This part joins a servo motor to the customer's machine and holds its front bearing. Distances run rearward from the mounting face; angles run counterclockwise from the right-hand horizontal, seen from behind.

- Machine: 130 mm square face, 110 h7 pilot reaching to -6, four 9 mm holes on a 145 circle at 45°. M8 screws enter from behind, past a 126 mm barrel.
- Frame: starts at 12, bore 121 H7, M6 threads on a 132 circle at 30° and every 90°.
- Bearing: 62 x 16, from 9 to 25; its outer ring needs a rear stop.
- Front cover: enters a 103 mm bore, in which its O-ring seals, seats at 3, and is held on an 88 circle at 30°, 150° and 270° by M5 screws.
- Windings start at 18 outside radius 38, the rotor at 28.

The bearing brings 898 N across and, through the cover, up to 228 N forward; peak torque is 13.8 N m. The frame joint must be watertight. We need 20,000 a year.

The shaft must run true to the customer's bore, so the bearing seat must be true to the pilot. I die-cast the flange in A380 with 0.5 mm of stock, and turn pilot, mounting face and bearing seat in one chucking. A 120.98 mm spigot centres the frame; its groove, 2 wide and 1.2 deep, takes a 1.5 mm O-ring.

The bearing hub has a 3.5 mm wall and ends at 27, short of the rotor. 898 N over 62 x 16 mm is only 0.9 MPa. A lip with a 55 mm bore stops the outer ring. Behind the cover's seat, a 4 mm web with nine 3 mm ribs carries the hub.

The corners are thinned to 5 mm, with 18 mm bosses rising to 10.5 for the M8 heads. The frame screws sink 6.5 mm into the front, so nothing stands proud of the mounting face. A 0.4 mm relief at the pilot's root lets that face seat.

The part in CadQuery (millimetres):

```python
"""Front flange."""

import math
import cadquery as cq

STOCK = 0.5  # on die-cast faces that are machined
DRAFT = 1.5
CORE_DRAFT = 3
CAST_R = 0.8  # corners of die castings
LEAD_IN = 0.5
REGISTER_PLAY = 0.02  # off the diameter of the spigot, which centres the rotor in the stator
CLEARANCE_HOLE = {2.2: 2.4, 2.5: 2.7, 3: 3.4, 4: 4.5, 5: 5.5, 6: 6.6}
PITCH = {2.5: 0.45, 3: 0.5, 4: 0.7, 5: 0.8, 6: 1}
TAP_ROOM = 1.6  # pitches of drilled hole under a thread
SQUARE, CORNER_R, FLANGE_T = 130, 22, 12
PILOT_D, PILOT_H, RELIEF_W, RELIEF_H = 110, 6, 2, 0.4  # a relief at its root lets the face seat
BOLT_PCD, BOLT_HOLE, BOLT_BOSS_D, BOLT_BOSS_T, BOLT_NECK_W, CORNER_T = 145, 9, 18, 10.5, 6, 5
AXIS_H = SQUARE / 2
BARREL_R = 63
SIDE_HALF = 39.5
TIE_PCD, TIE_ANGLE, TIE_SINK_D, TIE_SINK_H = 132, 30, 11, 6.5
FRONT_REGISTER_D = 121
SPIGOT_H = 5
SEAL_GROOVE_W = 2
SEAL_GROOVE_H = 1.2
SEAL_LAND = 1.2
FRONT_BEARING, FRONT_BEARING_AT = (30, 62, 16), 9  # 6206
COVER_T = 9
COVER_MOUTH_D = 104.8
COVER_SEAT_D, COVER_LEAD_IN = 103, 2.5  # a 20 degree lead-in for the O-ring, filled with sealant afterwards
COVER_PCD = 88
COVER_ANGLE = 30
COVER_THREAD = 10
FLANGE_FLOOR = COVER_T - PILOT_H
FRONT_SEAT_END = FRONT_BEARING_AT + FRONT_BEARING[2]
FRONT_HUB_R, FRONT_HUB_END, FRONT_LIP_D = 34.5, 27, 55
RIM_WALL, RIM_LAND = 2, 24
WEB_T, RIB_T, FLANGE_RIBS, FLANGE_POCKET_R = 4, 3, 9, (36, 57.5)


def polar(radius, degrees):
    return radius * math.cos(math.radians(degrees)), radius * math.sin(math.radians(degrees))


def bolt_circle(diameter, count, first):
    return [polar(diameter / 2, first + k * 360 / count) for k in range(count)]


def lean(height, degrees):
    return height * math.tan(math.radians(degrees))


BOLT_HOLES = bolt_circle(BOLT_PCD, 4, 45)
TIE_HOLES = bolt_circle(TIE_PCD, 4, TIE_ANGLE)
COVER_HOLES = bolt_circle(COVER_PCD, 3, COVER_ANGLE)


def half_section(*points):
    """A closed sketch through (u, v) or (u, v, corner radius)."""
    corners = [p[:2] for p in points]
    sketch = cq.Sketch().polygon(corners + corners[:1])
    for u, v, radius in (p for p in points if len(p) == 3):
        sketch.reset().vertices(cq.selectors.NearestToPointSelector((u, v, 0))).fillet(radius)
    return sketch.reset()


def to_axis(contour):
    """The half section between a contour and the axis."""
    return half_section((0, contour[0][1]), *contour, (0, contour[-1][1]))


def to_level(contour, z):
    """The half section between a contour and a plane across the axis."""
    return half_section((contour[0][0], z), *contour, (contour[-1][0], z))


def band(inner_d, outer_d, z0, z1):
    return half_section((inner_d / 2, z0), (outer_d / 2, z0), (outer_d / 2, z1), (inner_d / 2, z1))


def turned(section):
    """A half section revolved about the Z axis."""
    return cq.Workplane("XZ").placeSketch(section).revolve(360, (0, 0, 0), (0, 1, 0))


def drafted(sketch, start, end, angle, end_radius=0):
    """Each face of a sketch drawn out from z = start to z = end, narrowing by the draft angle, with its far edges rounded."""
    prisms = cq.Workplane("XY").placeSketch(sketch).extrude(abs(end - start), taper=angle)
    if end_radius:
        prisms = prisms.faces(">Z").edges().fillet(end_radius)
    if end < start:
        prisms = prisms.mirror("XY")
    return prisms.translate((0, 0, start))


def about_axis(body, degrees):
    return body.rotate((0, 0, 0), (0, 0, 1), degrees)


def tapped(size, depth):
    """A blind tapped hole from z = 0 downward: the thread at its major diameter, and the tap drill under it."""
    core, floor = (size - PITCH[size]) / 2, -depth - TAP_ROOM * PITCH[size]
    return turned(half_section((0, 0), (size / 2, 0), (size / 2, -depth), (core, -depth), (core, floor), (0, floor - lean(core, 20))))


def core_pin(d, depth, angle=CORE_DRAFT):
    """A cored hole from z = 0 downward."""
    return turned(to_axis([(d / 2, 0), (d / 2 - lean(depth, angle), -depth, 0.6)]))


def from_rear(points, z):
    return [cq.Location((x, y, z)) for x, y in points]


def from_front(points, z):
    return [cq.Location((x, y, z), (1, 0, 0), 180) for x, y in points]


def placed(tool, locations):
    """A copy of a tool at each location."""
    return cq.Compound.makeCompound([tool.val().moved(location) for location in locations])


FLANGE_REACH = 85  # beyond the corners
FLANGE_FACE = [(COVER_SEAT_D / 2 - 1, -PILOT_H), (PILOT_D / 2 - LEAD_IN, -PILOT_H), (PILOT_D / 2, LEAD_IN - PILOT_H), (PILOT_D / 2, 0), (FLANGE_REACH, 0)]
PILOT_RELIEF = [(PILOT_D / 2, -RELIEF_W), (PILOT_D / 2 - RELIEF_H, -2 * RELIEF_H), (PILOT_D / 2 - RELIEF_H, 0, RELIEF_H), (PILOT_D / 2 + 1, 0)]
FLANGE_BORE = [(COVER_MOUTH_D / 2, -PILOT_H), (COVER_SEAT_D / 2, COVER_LEAD_IN - PILOT_H), (COVER_SEAT_D / 2, FLANGE_FLOOR),
               (FRONT_BEARING[1] / 2 + LEAD_IN, FLANGE_FLOOR), (FRONT_BEARING[1] / 2, FLANGE_FLOOR + LEAD_IN), (FRONT_BEARING[1] / 2, FRONT_SEAT_END),
               (FRONT_LIP_D / 2, FRONT_SEAT_END), (FRONT_LIP_D / 2, FRONT_HUB_END + 1)]
FRONT_SPIGOT_R = (FRONT_REGISTER_D - REGISTER_PLAY) / 2
FLANGE_BACK = [(FRONT_SPIGOT_R - LEAD_IN, FLANGE_T + SPIGOT_H), (FRONT_SPIGOT_R, FLANGE_T + SPIGOT_H - LEAD_IN), (FRONT_SPIGOT_R, FLANGE_T), (FLANGE_REACH, FLANGE_T)]


def front_flange_casting():
    back, level, seat_r, lip_r = FLANGE_T + STOCK, FLANGE_T + SPIGOT_H, FRONT_BEARING[1] / 2, FRONT_LIP_D / 2
    casting = drafted(cq.Sketch().rect(SQUARE, SQUARE).vertices().fillet(CORNER_R), -STOCK, back, DRAFT)

    # The corners are thinned behind, and each has a boss for its bolt
    relief_sketch = (
        cq.Sketch()
        .push([(1.5 * SIDE_HALF, 1.5 * SIDE_HALF)])
        .rect(SIDE_HALF, SIDE_HALF)
        .reset()
        .circle(BARREL_R, mode="s")
        .vertices()
        .fillet(0.9)
    )
    neck = BOLT_PCD / 2 - FRONT_SPIGOT_R
    boss_sketch = (
        cq.Sketch()
        .circle(BOLT_BOSS_D / 2)
        .push([(neck / 2, 0)])
        .rect(neck, BOLT_NECK_W)
        .reset()
        .clean()
        .vertices()
        .fillet(1.5)
    )
    relief = drafted(relief_sketch, back, CORNER_T, CORE_DRAFT, 0.4)
    boss = about_axis(drafted(boss_sketch, CORNER_T, BOLT_BOSS_T, CORE_DRAFT, CAST_R), 45 + 180).translate((*BOLT_HOLES[0], 0))
    for angle in (0, 90, 180, 270):
        casting = casting.cut(about_axis(relief, angle)).union(about_axis(boss, angle))

    # Pilot; spigot and bearing hub
    casting = casting.union(turned(to_axis([
        (PILOT_D / 2 + STOCK, -PILOT_H - STOCK), (PILOT_D / 2 + STOCK + lean(PILOT_H, DRAFT), -STOCK, CAST_R),
        (PILOT_D / 2 + 2, -STOCK), (PILOT_D / 2 + 2, 0)])))
    casting = casting.union(turned(to_axis([
        (FRONT_SPIGOT_R + STOCK + lean(SPIGOT_H, CORE_DRAFT), back), (FRONT_SPIGOT_R + STOCK, level),
        (FRONT_HUB_R + lean(FRONT_HUB_END - level, CORE_DRAFT), level, CAST_R), (FRONT_HUB_R, FRONT_HUB_END, CAST_R)])))

    # Cored seats of the cover and the bearing
    casting = casting.cut(turned(to_axis([
        (COVER_SEAT_D / 2 - 0.3, -PILOT_H - STOCK), (COVER_SEAT_D / 2 - 0.8, FLANGE_FLOOR - STOCK, CAST_R), (seat_r - 0.3, FLANGE_FLOOR - STOCK),
        (seat_r - 1.1, FRONT_SEAT_END - STOCK, CAST_R), (lip_r - STOCK, FRONT_SEAT_END - STOCK), (lip_r - 0.7, FRONT_HUB_END)])))

    # Pockets in a ring, parted by ribs and by the bosses of the cover's screws; the first rib is drawn on the X axis
    inner, outer = FLANGE_POCKET_R
    pockets = (
        cq.Sketch()
        .circle(outer)
        .circle(inner, mode="s")
        .parray((inner + outer) / 2, 0, 360, FLANGE_RIBS)
        .rect(outer - inner + RIB_T, RIB_T, mode="s")
        .reset()
        .parray(COVER_PCD / 2, 0, 360, len(COVER_HOLES))
        .circle(4.5, mode="s")
        .reset()
        .vertices()
        .fillet(1.5)
    )
    casting = casting.cut(about_axis(drafted(pockets, level, FLANGE_FLOOR + WEB_T, CORE_DRAFT, CAST_R), COVER_ANGLE))

    # keep the rim's walls even
    rim = AXIS_H - RIM_WALL
    sink_side = TIE_HOLES[0][1] - TIE_SINK_D / 2 - RIM_WALL
    savers = cq.Sketch()
    for y0, y1 in ((RIM_WALL - SIDE_HALF, -RIM_LAND / 2), (RIM_LAND / 2, sink_side)):
        savers.push([((SIDE_HALF + rim) / 2, (y0 + y1) / 2)]).rect(rim - SIDE_HALF, y1 - y0).reset()
    savers.circle(FRONT_SPIGOT_R + 1, mode="s").vertices().fillet(1)
    saver = drafted(savers, back, WEB_T, CORE_DRAFT, 0.5)
    for angle in (0, 90, 180, 270):
        casting = casting.cut(about_axis(saver, angle))

    # Holes and counterbores are cored, and drilled out later
    return (
        casting
        .cut(placed(core_pin(3.8, COVER_THREAD), from_front(COVER_HOLES, FLANGE_FLOOR - STOCK)))
        .cut(placed(core_pin(BOLT_HOLE - STOCK, BOLT_BOSS_T - 1.5), from_front(BOLT_HOLES, -STOCK)))
        .cut(placed(core_pin(TIE_SINK_D - STOCK, TIE_SINK_H), from_front(TIE_HOLES, -STOCK)))
        .cut(placed(core_pin(CLEARANCE_HOLE[6] - STOCK, CORNER_T), from_rear(TIE_HOLES, back)))
    )


groove = FLANGE_T + SEAL_LAND
flange = (
    front_flange_casting()
    .cut(turned(to_level(FLANGE_FACE, -PILOT_H - 1)))
    .cut(turned(half_section(*PILOT_RELIEF)))
    .cut(turned(to_axis(FLANGE_BORE)))
    .cut(turned(to_level(FLANGE_BACK, FRONT_HUB_END)))
    .cut(turned(band(FRONT_REGISTER_D - 2 * SEAL_GROOVE_H, FRONT_REGISTER_D, groove, groove + SEAL_GROOVE_W)))
    .cut(cq.Workplane("XY").pushPoints(BOLT_HOLES).circle(BOLT_HOLE / 2).extrude(FLANGE_T))
    .cut(cq.Workplane("XY").pushPoints(TIE_HOLES).circle(TIE_SINK_D / 2).extrude(TIE_SINK_H))
    .cut(cq.Workplane("XY").pushPoints(TIE_HOLES).circle(CLEARANCE_HOLE[6] / 2).extrude(FLANGE_T + 1))
    .cut(placed(tapped(5, COVER_THREAD), from_front(COVER_HOLES, FLANGE_FLOOR)))
)

result = flange
```
